The cargo box of a delivery robot has a skin in two pieces, a shell and a rear panel, which meet at a seam over the roof and down both sides. They need to be joined from inside, flush and rainproof, with nothing to see outside. Datum: the seam's plane and the roof's inner face.

- Inside, the arch is 429 mm wide with 32.5 mm corner radii. The rear panel's inside is 0.1 mm further out.
- The shell's sides end 358.5 mm below the roof's inner face.
- The rear panel ends at the seam's plane, and the shell starts 0.6 mm ahead of it.
- A shelf inside stops 3 mm short of the sides.
- Another strip starts 15 mm ahead of the seam.
- A fixing block on each side of the shell starts 12 mm ahead of the seam, about 80 to 100 mm below the roof's inner face.
- Both skins are 2.5 mm ASA. Rear panel and door weigh about 2 kg, or 60 N in a 3 g landing.
- Sun and frost, -10 to 40 C.
- One per robot, 40 a year.

One continuous strip behind the seam joins both skins and closes the gap against rain, all but its lowest 6 mm on each side, which are filled with adhesive. It is ASA like them, so it grows and shrinks with them and can be bonded all the way round.

The shelf leaves 3 mm, so the strip is 2.5 mm sheet with 0.5 to spare. It is 22 mm wide, 11 on each side of the seam, which keeps 4 mm from the next strip and 1 mm from the fixing blocks. Opened flat it is about 1100 mm long. Each skin gets over 11,000 mm² of bond, and 60 N on that is almost nothing. The width is there to hold the two edges level with each other.

It is cut flat and bent hot over a form, with two 90-degree corners of 32.5 mm outside radius that follow the shell. The legs stop 352.5 mm below the roof's inner face, 6 mm short of the shell's lower edge. They can't run lower, because the rear panel's recess for the strip ends there in 6 mm corners. Nothing backs the 0.6 mm gap below the legs, and left open it would let rain in over its last 6 mm on each side. So these 6 mm are filled with the adhesive as the rear panel goes on, and it is wiped flush outside and at the shell's lower edge. The 0.1 mm at the rear panel is left for adhesive.

The part in FreeCAD (millimetres):

```python
"""Arch lap.

x runs to the right from the middle, y forward from the seam's plane, z up from the floor under the robot: the roof's inner face is at z = 804.5.
"""

import FreeCAD as App
import Part
from FreeCAD import Vector

BOX_WALL = 2.5
BOX_HALF = 217
ROOF_Z = 807
ROOF_R = 35
LAP_W = 22
LAP_Z = 441


def box_arch(inset, foot):
    half = BOX_HALF - inset
    top = ROOF_Z - inset
    box = Part.makeBox(2 * half, LAP_W, top - foot, Vector(-half, -LAP_W / 2, foot))
    corners = [
        e for e in box.Edges
        if abs(e.CenterOfMass.x) > half - 0.01 and e.CenterOfMass.z > top - 0.01
    ]
    return box.makeFillet(ROOF_R - inset, corners)


lap = box_arch(BOX_WALL, LAP_Z + LAP_W / 2)  # below the legs, the seam's last 6 mm are filled with adhesive
lap = lap.cut(box_arch(2 * BOX_WALL, LAP_Z))

result = lap
Part.show(result)
```
